To keep a centrifuge's lid locked, a spring shoots this bolt 4 mm along its line, behind the tail of the latch, which then loads it sideways, toward the rotor, with 40 N. With the bolt shot, u runs from its 1.5 mm link pin toward the latch and v toward the rotor: the solenoid plunger's fork has a slot 1.2 mm high that ends at u = -2, a 5 mm spring round the plunger pushes from there, and a stirrup (u = 11.7 to 13.7) and guide (16 to 18.7) leave 1.4 mm of height between v = -0.35 and 3.75. The latch's side crosses the line at u = 20.7, 14° off square; a release cord pulls near (0.7, -6.2), beside a solenoid 12 mm wide, and a screw with a 5.5 mm head must pass at (7.2, -2.3). The yearly need is 3,000, for damp rooms at 5 to 40 °C.

Everything this bolt does lies in one plane, so it is laser cut from 1 mm stainless 304 and tumbled, which smooths the edges that slide. It needs no bends and does not rust.

The nose is 3.8 mm wide, 0.3 mm less than its guide, and stands at most 5.5 mm out of it. The latch loads it across that width: 40 x 5.5 x 6 / (1 x 3.8²) = 91 MPa, well within what 304 bears.

The tip is cut at 14°, parallel to the latch's side. Drawn back 4 mm, the whole end then clears the latch by 0.6 mm; a square end would leave one corner nearer. A shoulder 1.2 mm high stops on the stirrup when the bolt is shot.

The rear end is broad enough for the spring to push on both sides of the plunger. A wing carries the 1 mm cord hole out to the solenoid's side. A round notch in the edge, of 3.2 mm radius, lets the screw's head pass.

The model, in build123d:

```python
"""Bolt, drawn shot. x runs from the latch toward the solenoid, with the link pin at x = 20.2, so u = 20.2 - x; y is v."""

import math
from build123d import *

LOCK_TURN = 14
LOCK_STROKE = 4
PLUNGER = 21.8
FORK = 4
LINK_D = 1.5
BOLT_T = 1
LOCK_REACH, LOCK_TRAY_SCREW, CORD_HOLE = 40, (13, -2.3), (19.5, -6.2)
BOLT_NOSE, BOLT_WING = (-0.2, 3.6), (17.5, -7.6, 4.8)
STIRRUP = (6.5, 8.5, -3, 5.3)
BOSS = 6.4


def tan(degrees):
    return math.tan(math.radians(degrees))


LINK, BOLT_END = LOCK_REACH - PLUNGER + FORK / 2, LOCK_REACH - PLUNGER + FORK - 0.1


def bolt_outline():
    # Shot, its nose lies behind the latch's tail and its shoulder on the tray's stirrup
    (front, back), (wing, outer, inner) = BOLT_NOSE, BOLT_WING
    tip = [(across * tan(LOCK_TURN) - LOCK_STROKE + 0.1, across) for across in (back, front)]
    with BuildSketch() as outline:
        Polygon(*tip, (wing, front), (wing, outer), (BOLT_END, outer), (BOLT_END, inner), (STIRRUP[1], inner), (STIRRUP[1], back), align=None)
        fillet(outline.vertices().group_by(Axis.Y)[0], 1)
        for at, d in ((LOCK_TRAY_SCREW, BOSS), ((LINK, 0), LINK_D + 0.1), (CORD_HOLE, 1)):
            with Locations(at):
                Circle(d / 2, mode=Mode.SUBTRACT)
    return outline.sketch


outline = bolt_outline()
thickness = BOLT_T

with BuildPart() as sheet:
    extrude(outline, amount=thickness)

result = sheet.part
```
